- The spout of a floor-standing bath mixer: takes mixed water up and over the bath's rim.
- Datum: finished floor, and the upright axis on which the spout turns.
- Lower end at 791 mm, over a 21.8 mm peg 12 mm long. It dips into a mouth 25.6 mm wide there.
- Outlet end: a bush 21.8 mm across and 15 mm long sits inside.
- Top no higher than 1200 mm. Outlet at least 800 mm up and 190 mm from the axis.
- Load: 150 N at its top, towards or away from the bath, with no lasting bend.
- Water up to 60 °C; polished and in full view.
- 10,000 a year.

One tube with one bend meets every height here, so I look for the simplest such shape. The pegs ask for a 22 mm bore and the mouth for less than 25.6 mm outside, which points to 25 × 1.5 tube. With the top at 1075 mm, the load makes 150 × 0.284 = 43 N·m at the lower end: 69 MPa. With a 1 mm wall it would be 98 MPa, too close to yield for a tube softened by brazing its ends.

C260 is ductile enough for mandrel bending, and a centre-line radius of 106 mm is over four diameters, so the wall thins only to about 1.34 mm on the outside of the bend. The bend stops at 167 degrees, which tips the jet 13 degrees outwards. The outlet comes to 959 mm up and 214 mm out.

Straight lengths of 165.5 mm below and 22 mm at the tip give the bender its grip and keep the brazed joints round. Plating follows the brazing.

The model, in FreeCAD:

```python
"""Gooseneck. The origin is the middle of its lower end, 791 mm above the finished floor; z is up."""

import math

import FreeCAD as App
import Part
from FreeCAD import Vector

FLOOR = 40  # the finished floor; the heights named _Z count from 40 mm below it
CROWN_Z, AXIS_Z = FLOOR + 1075, FLOOR + 742  # the crown of the spout, and the handle's axis
TUBE_EDGE = 0.3
BODY_UP = 50
SPOUT_D, SPOUT_WALL, BEND_R, BEND, TIP_L = 25, 1.5, 106, 167, 22
SWIVEL_DEEP = 30
SPIGOT_L = 29
SWIVEL_Z = AXIS_Z + BODY_UP - SWIVEL_DEEP
SPOUT_Z = SWIVEL_Z + SPIGOT_L
SPOUT_RISE = CROWN_Z - SPOUT_D / 2 - BEND_R - SPOUT_Z


def on_arch(angle):
    """The point of the arch after a bend of so many degrees."""
    a = math.radians(angle)
    return Vector(0, BEND_R * (math.cos(a) - 1), SPOUT_RISE + BEND_R * math.sin(a))


tip_angle = math.radians(90 + BEND)
tip = on_arch(BEND) + Vector(0, TIP_L * math.cos(tip_angle), TIP_L * math.sin(tip_angle))
path = Part.Wire([
    Part.LineSegment(Vector(0, 0, 0), on_arch(0)).toShape(),
    Part.Arc(on_arch(0), on_arch(BEND / 2), on_arch(BEND)).toShape(),
    Part.LineSegment(on_arch(BEND), tip).toShape(),
])

outer = path.makePipeShell([Part.Wire(Part.makeCircle(SPOUT_D / 2))], True, False)
bore = path.makePipeShell([Part.Wire(Part.makeCircle(SPOUT_D / 2 - SPOUT_WALL))], True, False)
neck = outer.cut(bore)

# the outer edge of each end
ends = [f for f in neck.Faces if isinstance(f.Surface, Part.Plane)]
neck = neck.makeChamfer(TUBE_EDGE, [e for f in ends for e in f.OuterWire.Edges])

result = neck
Part.show(result)
```
